Behind the belt housing of an electric cylinder goes a cover that is also the unit's rear mounting. Positions are across and up from the screw's axis; depth runs backwards from the joint.

- Housing outline: 71 mm wide, from 35 mm below the axis to 152 mm above, with slightly arched ends and a waist.
- Housing threads, M4: (±29.5, 0), (±26.5, 78.5), (±26.5, 131.5). Dowels of 4 mm stand out 5 mm at (0, −31) and (0, 148).
- A pulley hub turns about the axis, 28 mm across over its screw, to a depth of 13 mm.
- Customer's mounting, ISO 15552 size 40: four M6 threads 16 mm deep on a 38 mm square, and a 35 d11 spigot 4 mm long.
- Load: 525 N push and pull on the screw's axis.
- No opening into the belt room.
- Make 500 a year.

The mounting threads decide the depth. An M6 thread of 16 mm needs a drilled hole of almost 20 mm with its point. The cover is 26 mm deep, which leaves 6 mm closed in front of each hole. Solid corners keep 4 mm of metal between these threads and the room, and the hub turns in the cross-shaped space between them.

It is milled from 6061-T6 plate and anodised. The room is 22.5 mm deep, leaving a 3.5 mm rear wall and 9.5 mm behind the hub. The spigot is cut from the same piece, 34.85 mm across and 4 mm long.

Six M4 screws go in from the rear, with their heads sunk in 8 mm seats. The two beside the axis take most of a pull: 525 / 2 / 8.8 mm² = 30 MPa each. Dowel holes of 4.1 mm place the cover but let it slip on by hand.

The part in FreeCAD (millimetres):

```python
"""Belt cover. The origin is on the screw's axis at the joint; Y is up, and depth runs along -Z."""

import math

import FreeCAD as App
import Part
from FreeCAD import Vector

SCREW_HEIGHT = 35
CENTRES = 105  # from the screw up to the motor shaft
LEAD_IN = 0.5
EDGE = 0.3
ISO_SQUARE = 38  # ISO 15552 size 40: four M6 on this square at each end
ISO_HOLES = [(sx * ISO_SQUARE / 2, sy * ISO_SQUARE / 2) for sx, sy in ((1, 1), (-1, 1), (-1, -1), (1, -1))]
CAP_THREAD_L = 16
NOSE_D = 34.85
HOUSING_W = 71
COVER_L = 26
HOUSING_TOP, TOP_RISE = 152, 7
HOUSING_BOTTOM, BOTTOM_RISE = -SCREW_HEIGHT, 6
HOUSING_CORNER = 1.5
WAIST_FROM, WAIST_AT, WAIST_TO, WAIST_DEPTH, WAIST_R = 39, 47, 67, 4.5, 11
SIDE_WALL = 4
ROOM_R = 5.2
MOTOR_SQUARE = 53  # the upper four M4 stand on this square, about the motor shaft's axis
MOTOR_HOLES = [(sx * MOTOR_SQUARE / 2, sy * MOTOR_SQUARE / 2) for sx, sy in ((1, 1), (-1, 1), (-1, -1), (1, -1))]
COVER_HOLES = [(s * 29.5, 0) for s in (1, -1)] + [(x, CENTRES + y) for x, y in MOTOR_HOLES]
COVER_SEAT_D = 8
COVER_SEAT_L = 5
DOWELS = [(0, HOUSING_BOTTOM + SIDE_WALL), (0, HOUSING_TOP - SIDE_WALL)]
DOWEL_D, DOWEL_L, DOWEL_IN = 4, 12, 7
COVER_WALL, MOUNT_BOSS = 3.5, 7
MOUNT_SPIGOT_L = 4  # ISO 15552 size 40: the spigot of 35 d11 that centres a rear swivel, flange or foot
MOUNT_SPIGOT_OUT = [(NOSE_D - 2 * LEAD_IN, -COVER_L - MOUNT_SPIGOT_L), (NOSE_D, -COVER_L - MOUNT_SPIGOT_L + LEAD_IN), (NOSE_D, -COVER_L)]
ROOM_HALF = HOUSING_W / 2 - SIDE_WALL
BOSS_AT = MOTOR_SQUARE / 2 - 6
ROOM_ENDS = (HOUSING_BOTTOM + 2 * SIDE_WALL, HOUSING_TOP - 2 * SIDE_WALL)
UPPER_ROOM = [(ROOM_HALF - WAIST_DEPTH, 62), (BOSS_AT, 70), (BOSS_AT, CENTRES - 20), (ROOM_HALF, CENTRES - 20), (ROOM_HALF, CENTRES + 20), (BOSS_AT, CENTRES + 20), (BOSS_AT, ROOM_ENDS[1])]
MOUNT_BOSS_AT = ISO_SQUARE / 2 - MOUNT_BOSS
COVER_ROOM = [(MOUNT_BOSS_AT, ROOM_ENDS[0]), (MOUNT_BOSS_AT, -MOUNT_BOSS_AT), (23, -MOUNT_BOSS_AT), (23, MOUNT_BOSS_AT), (MOUNT_BOSS_AT, MOUNT_BOSS_AT), (MOUNT_BOSS_AT, ISO_SQUARE / 2 + MOUNT_BOSS),
              (ROOM_HALF - WAIST_DEPTH, ISO_SQUARE / 2 + MOUNT_BOSS), *UPPER_ROOM]
METRIC = {2.5: (0.45, 2.9, 4.5, 2), 3: (0.5, 3.4, 5.5, 2.5), 4: (0.7, 4.5, 7, 3), 5: (0.8, 5.5, 8.5, 4), 6: (1, 6.6, 10, 5)}


def turned(outline):
    """The solid of a closed (diameter, z) outline, revolved about Z."""
    points = [Vector(d / 2, 0, z) for d, z in outline]
    face = Part.Face(Part.makePolygon(points + points[:1]))
    return face.revolve(Vector(0, 0, 0), Vector(0, 0, 1), 360)


def drill_depth(size, thread):
    return thread + 3 * METRIC[size][0]


def tapped_hole(size, thread):
    """A blind tapped hole from z = 0 down, with the tap drill's end."""
    core, drilled = size - METRIC[size][0], drill_depth(size, thread)
    return turned([(0, -drilled - 0.18 * core), (core, -drilled), (core, -thread), (size, -thread), (size, 0), (0, 0)])


def rounded_outline(corners):
    """A closed outline from (x, y, radius) corners."""
    points = [Vector(x, y, 0) for x, y, radius in corners]
    arcs = []
    for k, here in enumerate(points):
        radius = corners[k][2]
        back = (points[k - 1] - here).normalize()
        ahead = (points[(k + 1) % len(points)] - here).normalize()
        half_angle = back.getAngle(ahead) / 2
        tangent = radius / math.tan(half_angle)
        middle = (back + ahead).normalize() * (radius / math.sin(half_angle) - radius)
        arcs.append((here + back * tangent, here + middle, here + ahead * tangent))
    edges = []
    for k, arc in enumerate(arcs):
        edges.append(Part.LineSegment(arcs[k - 1][2], arc[0]).toShape())
        edges.append(Part.Arc(*arc).toShape())
    return Part.Face(Part.Wire(edges))


def both_sides(corners):
    return corners + [(-x, *rest) for x, *rest in corners[::-1]]


def housing(length):
    """The housing's outline from z = 0 down, with its upright edges rounded."""
    half, top, bottom = HOUSING_W / 2, HOUSING_TOP - TOP_RISE, HOUSING_BOTTOM + BOTTOM_RISE
    side = [(half, bottom), (half, WAIST_FROM), (half - WAIST_DEPTH, WAIST_AT), (half, WAIST_TO), (half, top)]
    right = [Vector(x, y, 0) for x, y in side]
    left = [Vector(-x, y, 0) for x, y in side[::-1]]
    edges = [Part.LineSegment(a, b).toShape() for a, b in zip(right, right[1:])]
    edges.append(Part.Arc(right[-1], Vector(0, HOUSING_TOP, 0), left[0]).toShape())
    edges += [Part.LineSegment(a, b).toShape() for a, b in zip(left, left[1:])]
    edges.append(Part.Arc(left[-1], Vector(0, HOUSING_BOTTOM, 0), right[0]).toShape())
    body = Part.Face(Part.Wire(edges)).extrude(Vector(0, 0, -length))
    for y, radius in ((bottom, HOUSING_CORNER), (WAIST_FROM, HOUSING_CORNER), (WAIST_AT, WAIST_R), (WAIST_TO, 4 * WAIST_R), (top, HOUSING_CORNER)):
        upright = [e for e in body.Edges if abs(e.CenterOfMass.z + length / 2) < 0.01 and abs(e.CenterOfMass.y - y) < 0.01]
        body = body.makeFillet(radius, upright)
    return body


def room_outline(half):
    return rounded_outline([(x, y, ROOM_R) for x, y in both_sides(half)])


cover = housing(COVER_L)
rims = [e for e in cover.Edges if abs(e.CenterOfMass.z) < 0.01 or abs(e.CenterOfMass.z + COVER_L) < 0.01]
cover = cover.makeChamfer(EDGE, rims)
spigot = turned([(0, -COVER_L - MOUNT_SPIGOT_L), *MOUNT_SPIGOT_OUT, (0, -COVER_L)])
cover = cover.fuse(spigot).removeSplitter()
cover = cover.cut(room_outline(COVER_ROOM).extrude(Vector(0, 0, -(COVER_L - COVER_WALL))))

for x, y in COVER_HOLES:
    cover = cover.cut(Part.makeCylinder(METRIC[4][1] / 2, COVER_L + 2, Vector(x, y, -COVER_L - 1)))
    cover = cover.cut(Part.makeCylinder(COVER_SEAT_D / 2, COVER_SEAT_L + 1, Vector(x, y, -COVER_L - 1)))

# ISO 15552 size 40, for a rear swivel, flange or foot; blind, each in a boss
mount_hole = tapped_hole(6, CAP_THREAD_L).rotated(Vector(0, 0, 0), Vector(1, 0, 0), 180)
for x, y in ISO_HOLES:
    cover = cover.cut(mount_hole.translated(Vector(x, y, -COVER_L)))

dowel_depth = DOWEL_L - DOWEL_IN + 1
for x, y in DOWELS:
    cover = cover.cut(Part.makeCylinder(DOWEL_D / 2 + 0.05, dowel_depth, Vector(x, y, -dowel_depth)))

result = cover
Part.show(result)
```
